The rear part of a drone's slide-in battery houses two pouch cells of 44 × 87 × 4.7 mm, stacked flat, which swell by a tenth with age. Measured from the middle of the pack's lower front edge, with y toward the tail, a separate nose fills y 0 to 10 and enters the case by 2.5 mm with a spigot 44.7 × 10.4 mm; the pack slides in a channel 46.9 mm wide and 12.4 mm high that ends at y 91, and a sprung tongue lies just above it there, with a window 6.8 mm wide from y 95.5 to 101, whose rear edge must hold the pack against a pull of 10 N until a finger lifts the tongue. Fingers must grip the tail end to draw it out, in rain and with gloves; 300 a year.

Cells, nose and channel set a flat box, closed at the tail and open in front. PA12 powder printing makes it with 0.8 mm walls and no draft, which a moulded box this deep would need.

Outside it is 46.4 × 12.1 mm, which leaves 0.25 mm at each side of the channel. Inside, 44.8 × 10.5 mm remain. The cells are 9.4 mm high together, so they have 1.1 mm, or 12 %, to swell. The case runs to y 102, and the nose's spigot is bonded into its open end.

A tooth 6 mm wide and 1.4 mm high stands on top. Its front is a ramp that lifts the tongue as the pack goes in. Its rear face is upright at y 101 and bears on the window's edge, so a pull can't ride over it.

Three ribs on each side, 0.6 mm proud, give fingers a hold. They start behind y 91, so they never enter the channel.

The model, in CadQuery:

```python
"""Battery case."""

import cadquery as cq

WALL = 0.8  # printed walls
PACK_X = 23.2
PACK_H = 12.1
PACK_Y = 71
PACK_NOSE_L = 10
PACK_L = 102
LATCH_CATCH = 172
TOOTH_W = 6
TOOTH_H = 1.4


def pack_block(inset, length):
    """A block with the pack's section, round along its length."""
    return (
        cq.Workplane("XY", origin=(0, PACK_NOSE_L, inset))
        .box(2 * (PACK_X - inset), length, PACK_H - 2 * inset, centered=(True, False, False))
        .edges("|Y")
        .fillet(max(1 - inset, 0.3))
    )


part = pack_block(0, PACK_L - PACK_NOSE_L).cut(pack_block(WALL, PACK_L - PACK_NOSE_L - WALL))

# grip ribs
ribs = (
    cq.Workplane("XY", origin=(0, PACK_L - 6, 2))
    .rarray(2 * (PACK_X + 0.2), 3, 2, 3)
    .box(0.8, 1.2, PACK_H - 4, centered=(True, True, False))
)

# tooth for the latch
catch = LATCH_CATCH - PACK_Y
tooth = (
    cq.Workplane("YZ")
    .polyline([(catch, PACK_H), (catch, PACK_H + TOOTH_H), (catch - 1, PACK_H + TOOTH_H), (catch - 4.5, PACK_H)])
    .close()
    .extrude(TOOTH_W / 2, both=True)
)

result = part.union(ribs).union(tooth)
```
